Five times a year a robot that swims by water jets needs this rack, which a bronze slip gear pulls forward 25.5 mm against 111 N and then drops, so that springs throw it back. With the tail at rest, measured from the gear's axis: the blank has 17 teeth of module 1, 20 degrees and 6 mm width, of which the first, cut short at 8.8 mm radius, stands alone, the next is missing and five follow; a guide slot 6.3 wide and 8.3 high, centred 11.7 below, runs from 24 ahead to 41 behind, and is open below from 7 ahead forward; a rubber stop, 14 high and centred 25.5 below, faces forward 18 ahead and takes 500 N; and a pull rod grips the rack from 68 to 92 behind with two M3 screws, 73 and 87 behind. It works in sea water, must be picked up even 2.4 mm short of home, takes 159 N on its teeth when the motor stalls (1.35 N m at 8.5 mm), and sees 5.9 N m at the guide's rear mouth in a knock.

Sea water and a bronze gear point to 316 stainless, passivated. Drawn flat bar 6 mm thick gives the sliding faces; the rest is milled and then toothed.

The body is 8 mm high and 116 long. At the guide's mouth the knock gives 5,900 / 48 = 123 MPa, and about 145 MPa just inside, where the body is cut to 6 mm high behind its teeth. A lug 6 mm long hangs at the front to meet the stop. The 500 N act 9.8 mm below the body, so its root sees 4,900 / 36 = 136 MPa.

The teeth follow the gear. The first gap is double width and ends in an upright wall, so the lone short tooth can drop in early and still find something to push. Five teeth follow for the five behind it. One tooth loaded at its tip sees about 37 MPa from the pull of 111 N, and 53 MPa from the stalled motor's 159 N. Behind the last gap the rack is bare for 12 mm, so the last gear tooth runs out freely. Two M3 threads at the rear take the rod.

The part in build123d (millimetres):

```python
"""Rack. Along x, with its teeth toward +y and its pitch line through the origin, 8.5 below the gear's axis.

It is drawn pulled 21 forward (+x) from rest: take 21 from each x of the solid for its place at rest, from the gear's axis.
"""

import math
from build123d import *

M3 = 3
MODULE = 1
PRESSURE = 20
TEETH_KEPT = (0, 2, 3, 4, 5, 6)  # the first stands alone, and drops into a gap of double width
DRAWN_IN = 21
OVERRUN = 6
PICK_UP, PICK_UP_WALL = -2.4, 0.65  # the first gap waits here, with its upright wall so far ahead; it is found up to 2.4 short of home
RACK_W = 6
RACK_H = 8
RACK_TIP = 0.8
RACK_GAPS = [PICK_UP + DRAWN_IN - k * math.pi * MODULE for k in range(TEETH_KEPT[-1] + 1)]
RACK_RELIEF = 12  # bare behind the last gap
RACK_LAP, RACK_HOLES = 24, (5, 19)  # in the pull rod; threads from its rear end
GUIDE_HALF = 24
NOSE_L = 17
PAD_L = 11
PAD_X = 7
LUG_L, LUG_H = 6, 25  # the rack's lug, which meets the pad
RACK_FRONT = PAD_X + PAD_L + DRAWN_IN + LUG_L
RACK_REAR = -GUIDE_HALF - NOSE_L - OVERRUN - RACK_LAP

slope, half = math.tan(math.radians(PRESSURE)), math.pi * MODULE / 4
with BuildPart() as rack:
    with BuildSketch():
        with Locations((RACK_REAR, RACK_TIP)):
            Rectangle(RACK_FRONT - RACK_REAR, RACK_H, align=(Align.MIN, Align.MAX))
        with Locations((RACK_FRONT, RACK_TIP)):
            Rectangle(LUG_L, LUG_H, align=(Align.MAX, Align.MAX))
        with Locations(*[(x, 0) for x in RACK_GAPS[1:]]):
            Polygon(*[(s * (half + y * slope), y) for s, y in ((-1, -1.25 * MODULE), (1, -1.25 * MODULE), (1, MODULE), (-1, MODULE))], align=None, mode=Mode.SUBTRACT)
        for rear, front in ((RACK_GAPS[1], RACK_GAPS[0] + PICK_UP_WALL), (RACK_GAPS[-1] - RACK_RELIEF, RACK_GAPS[-1])):
            with Locations((rear, MODULE)):
                Rectangle(front - rear, 2.25 * MODULE, align=(Align.MIN, Align.MAX), mode=Mode.SUBTRACT)
        with Locations(*[(RACK_REAR + x, RACK_TIP - RACK_H / 2) for x in RACK_HOLES]):
            Circle(M3 / 2, mode=Mode.SUBTRACT)
    extrude(amount=RACK_W / 2, both=True)

result = rack.part
```
